This strip fills a pocket in the roof of a pool robot. It frames the keys, lets the lamps under it show, and holds the charging socket. Datum: x from the centre plane, y rearward from midway between the axles, z up from the ground line.

- Pocket: round-ended, 184 × 29 mm at the ledge and opening upward at 1° a side, centred on (0, -87), with a 1.8 mm ledge at z 214 and its floor at z 206. The strip is bonded in and follows the roof, about z 222.7 in the middle.
- Silicone key pad: 42 × 21 mm oval at (0, -87), with a 1.3 mm flange whose top must be held down at z 218.5.
- Charger plug: slips into an 18 mm bore, axis (-77, -87), end at z 210.5, O-ring at z 213.5, keyway 4 to 6 mm inboard of its axis. It must be guided before it meets the contacts.
- Two 2.5 mm contact pins, glued in, at y -91 and -83, collars on z 210.5, tips at z 218.
- Rubber cap, 28 mm, seated at z 221.5.

Used 4 m under water, and in sun. 20,000 a year.

Light has to pass, so the strip is polycarbonate, tinted grey and injection moulded. The face is 2 mm thick and hollow behind, with a rim that stands on the ledge, where it is 0.15 mm clear of the pocket all round. The walls of strip and pocket lean away from each other by 1° each, for draft, so at the face the gap is about 0.45 mm in the middle and 0.3 mm at the ends.

Round the keys a frame reaches down to z 218.5 and clamps the pad's flange.

The socket is a cup with a 2 mm floor, moulded in one with the strip, so there is no joint between them to leak. The floor has two 2.6 mm holes for the pins, and their collars take the plug's push. The glue round the pins seals the holes, and holds the pins when the plug is drawn off. A key stands up to z 220.5, 2.5 mm above the pin tips, so a plug that is turned wrong never touches them. A groove 0.2 mm deep lets the O-ring snap in, and is shallow enough to strip off the tool.

The roof falls away toward the side, so a round boss rises to z 221.5 and gives the cap a level seat.

CAD program (CadQuery, mm):

```python
"""Keypad strip."""

from math import radians, sqrt, tan
import cadquery as cq

SIDES = (-1, 1)
DRAFT = 1
ROOF = [(-200, 217), (-150, 222), (-100, 223), (-50, 221), (0, 219), (50, 216), (100, 211.5), (150, 202), (200, 186)]
CROWN = [(0, 0), (55, 1.2), (110, 6.2), (165, 17)]
KEYPAD_Y = -87
KEYPAD_L = 184
KEYPAD_W = 29
KEYPAD_LEDGE = 214
CAP_X = -77
CAP_D = 28
CAP_SEAT = 221.5
KEY_PAD_L = 42
KEY_PAD_W = 21
KEY_SEAT = 218.5
SOCKET_D, SOCKET_Z, SOCKET_KEY, SOCKET_GROOVE = 18, 210.5, (4, 6), 213.5
PIN_PITCH = 8
PIN_TOP = 7.5
CHARGE_PINS = [(CAP_X, KEYPAD_Y + side * PIN_PITCH / 2) for side in SIDES]
PIN_D = 2.5


def both(half):
    """A row of points from the middle outward, completed by its mirror image."""
    return [(-p[0], *p[1:]) for p in half[:0:-1]] + list(half)


def outline(points, closing):
    """A closed wire: a spline through the points, then straight lines through the closing points."""
    back = [points[-1], *closing, points[0]]
    spline = cq.Edge.makeSpline(points, parameters=list(range(len(points))))
    return cq.Wire.assembleEdges([spline] + [cq.Edge.makeLine(a, b) for a, b in zip(back, back[1:])])


def inset(net, depth):
    """A net of points moved down by depth, square to the surface; each row stays in its plane across y."""

    def ways(line, k):
        start = max(k - 1, 0)
        return [(b - a).normalized() for a, b in zip(line[start:k + 1], line[start + 1:k + 2])]

    def moved(i, j):
        column = ways([row[j] for row in net], i)
        facets = [u.cross(v).normalized() for u in ways(net[i], j) for v in column]
        normal = sum(facets, cq.Vector()).normalized()
        step = normal * (-depth / sqrt(min(normal.dot(n) for n in facets)))
        across = sum(column, cq.Vector())
        return net[i][j] + step - across * (step.y / across.y)

    return [[moved(i, j) for j in range(len(net[0]))] for i in range(len(net))]


def lean(height, angle=DRAFT):
    return abs(height) * tan(radians(angle))


def post(at, d, z0, z1, angle=DRAFT):
    """A round post at (x, y), d across at z0, that tapers toward z1; a negative angle widens it."""
    cone = cq.Solid.makeCone(
        d / 2, d / 2 - lean(z1 - z0, angle), abs(z1 - z0), cq.Vector(*at, z0), cq.Vector(0, 0, z1 - z0)
    )
    return cq.Workplane(obj=cone)


def pad(at, length, width, z0, z1, r, angle=DRAFT, grow=0):
    """A rib or block centred at (x, y), grown all round, that tapers from z0 toward z1; a negative angle widens it."""

    def frame(grow):
        return cq.Sketch().rect(length + 2 * grow, width + 2 * grow).vertices().fillet(r + grow).reset()

    top = frame(grow - lean(z1 - z0, angle)).moved(cq.Location((0, 0, z1 - z0)))
    return cq.Workplane("XY", origin=(*at, z0)).placeSketch(frame(grow), top).loft(ruled=True)


def roof(depth=0.0):
    net = inset([[cq.Vector(x, y, z - fall) for x, fall in both(CROWN)] for y, z in ROOF], depth)
    rows = [
        outline(row, [cq.Vector(row[-1].x, row[0].y, 90), cq.Vector(row[0].x, row[0].y, 90)])
        for row in net
    ]
    return cq.Workplane(obj=cq.Solid.makeLoft(rows))


def keypad_slot(z0, z1, grow=0.0, angle=DRAFT):
    return pad((0, KEYPAD_Y), KEYPAD_L, KEYPAD_W, z0, z1, KEYPAD_W / 2 - 0.2, angle, grow)


def key_oval(z0, z1, grow=0.0, angle=DRAFT):
    return pad((0, KEYPAD_Y), KEY_PAD_L, KEY_PAD_W, z0, z1, KEY_PAD_W / 2 - 0.1, angle, grow)


def make_keypad_strip():
    """The charger's plug slips over the key before it meets the pins; its sprung sleeves grip them, and its O-ring snaps into the groove."""
    socket = (CAP_X, KEYPAD_Y)
    groove = (
        cq.Workplane("XZ", origin=(*socket, SOCKET_GROOVE))
        .polyline([
            (0, -1.2), (SOCKET_D / 2, -1.2), (SOCKET_D / 2 + 0.25, -0.3),
            (SOCKET_D / 2 + 0.25, 0.3), (SOCKET_D / 2, 1.2), (0, 1.2),
        ])
        .close()
        .revolve(360, (0, 0, 0), (0, 1, 0))
    )
    key = pad(
        (CAP_X + sum(SOCKET_KEY) / 2, KEYPAD_Y), SOCKET_KEY[1] - SOCKET_KEY[0], 2 * 2.2,
        SOCKET_Z, SOCKET_Z + PIN_TOP + 2.5, 0.8,
    )
    pin_holes = (
        cq.Workplane("XY", origin=(0, 0, SOCKET_Z - 3))
        .pushPoints(CHARGE_PINS)
        .circle((PIN_D + 0.1) / 2)
        .extrude(4)
    )
    return (
        keypad_slot(KEYPAD_LEDGE, 230, -0.15).intersect(roof())
        .union(post(socket, CAP_D - 1.5, CAP_SEAT, KEYPAD_LEDGE + 1, -DRAFT))
        .cut(keypad_slot(KEYPAD_LEDGE - 1, 229, -1.75).intersect(roof(2)))
        .union(post(socket, SOCKET_D + 3.4, SOCKET_Z - 2, CAP_SEAT - 0.5, -DRAFT))
        .cut(post(socket, SOCKET_D, SOCKET_Z, 226, -DRAFT))
        .cut(groove)
        .union(key)
        .cut(pin_holes)
        .union(key_oval(KEY_SEAT, 224, 2.6, 0).intersect(roof(1)))
        .cut(key_oval(KEY_SEAT - 1, 226, 0.1, -DRAFT))
    )


result = make_keypad_strip()
```
